A small side outlet on a water valve is opened by hand each autumn to empty the line. Design its cap; we need 200,000 a year.

Measure from the outlet's flat end, which has a 3 mm hole. Its first 1.5 mm is a plain 6.7 mm nose, then comes an M8 x 1 male thread as far as 7 mm, and a 12 mm shoulder at 8.5 mm. A rubber disc, 8.7 mm in diameter and 2 mm thick, lives in the cap and seals on that end when squeezed to 1.6 mm. It must not drop out when the cap is off.

A wall may stand 10.5 mm beyond the outlet's end, and the cap must still come off. Within two turns of loosening, water should already run out. Pressure is 41.4 bar.

The wall limits the length: to clear the outlet, the cap has to be shorter than 10.5 mm. I make it 9 mm.

It is turned from C360 rod, drawn with 36 straight ribs for wet fingers and about 11.6 mm across. The floor is 1.2 mm thick. Even if water wets the whole 6.7 mm nose, it pushes with only 4.14 x 35 = 146 N, which 4 mm of thread holds easily.

Behind the thread is a recess, 8.4 mm wide and 3.8 mm long. It is wider than the thread and slightly smaller than the disc, so the disc stays in.

A 1.5 mm side hole opens into the recess just above the disc. With the cap tight it is cut off from the water; once the disc lifts, it drains. With the disc squeezed to 1.6 mm, the rim is still 2.3 mm from the shoulder, so nothing bottoms before the seal closes.

The model, in FreeCAD:

```python
"""Drain cap. z runs from the outside of the floor to the open rim; with the cap tight, the outlet's flat end is at z = 2.8."""

import FreeCAD as App
import Part
from FreeCAD import Vector
from math import cos, pi, sin, tan

LEAD_IN = 0.2
NIPPLE_D = 8
CAP_D, CAP_L, CAP_CHAMFER = 11.7, 9, 0.4
KNURLS, KNURL_DEPTH, KNURL_R = 36, 0.4, 0.2
CAP_FLOOR, CAP_RECESS_D, CAP_RECESS_L = 1.2, 8.4, 3.8
VENT_D, VENT_Z = 1.5, 4.1


def knurl():
    """The section of the cap's rod, which is drawn with a straight knurl."""
    points = []
    for k in range(2 * KNURLS):
        r = CAP_D / 2 - k % 2 * KNURL_DEPTH
        points.append(Vector(r * cos(pi * k / KNURLS), r * sin(pi * k / KNURLS), 0))

    # Start, middle and end of the arc that rounds each corner
    arcs = []
    for k, p in enumerate(points):
        back = (points[k - 1] - p).normalize()
        ahead = (points[(k + 1) % len(points)] - p).normalize()
        half = back.getAngle(ahead) / 2
        inward = (back + ahead).normalize()
        setback = KNURL_R / tan(half)
        arcs.append((p + back * setback, p + inward * (KNURL_R / sin(half) - KNURL_R), p + ahead * setback))

    edges = []
    for k, (start, middle, end) in enumerate(arcs):
        edges.append(Part.LineSegment(arcs[k - 1][2], start).toShape())
        edges.append(Part.Arc(start, middle, end).toShape())
    return Part.Face(Part.Wire(edges))


# A turned chamfer across the knurls at both ends
turned = Part.makeCylinder(CAP_D / 2, CAP_L)
turned = turned.makeChamfer(CAP_CHAMFER, [e for e in turned.Edges if isinstance(e.Curve, Part.Circle)])
cap = knurl().extrude(Vector(0, 0, CAP_L)).common(turned)

# Thread, recess for the seal, and the hole by which the water leaves
recess_top = CAP_FLOOR + CAP_RECESS_L
recess = Part.makeCylinder(CAP_RECESS_D / 2, CAP_RECESS_L, Vector(0, 0, CAP_FLOOR))
thread = Part.makeCylinder(NIPPLE_D / 2, CAP_L - LEAD_IN - recess_top, Vector(0, 0, recess_top))
lead_in = Part.makeCone(NIPPLE_D / 2, NIPPLE_D / 2 + LEAD_IN, LEAD_IN, Vector(0, 0, CAP_L - LEAD_IN))
bore = recess.multiFuse([thread, lead_in])
vent = Part.makeCylinder(VENT_D / 2, CAP_D, Vector(0, 0, VENT_Z), Vector(0, 1, 0))
cap = cap.cut(bore).cut(vent)

result = cap
Part.show(result)
```
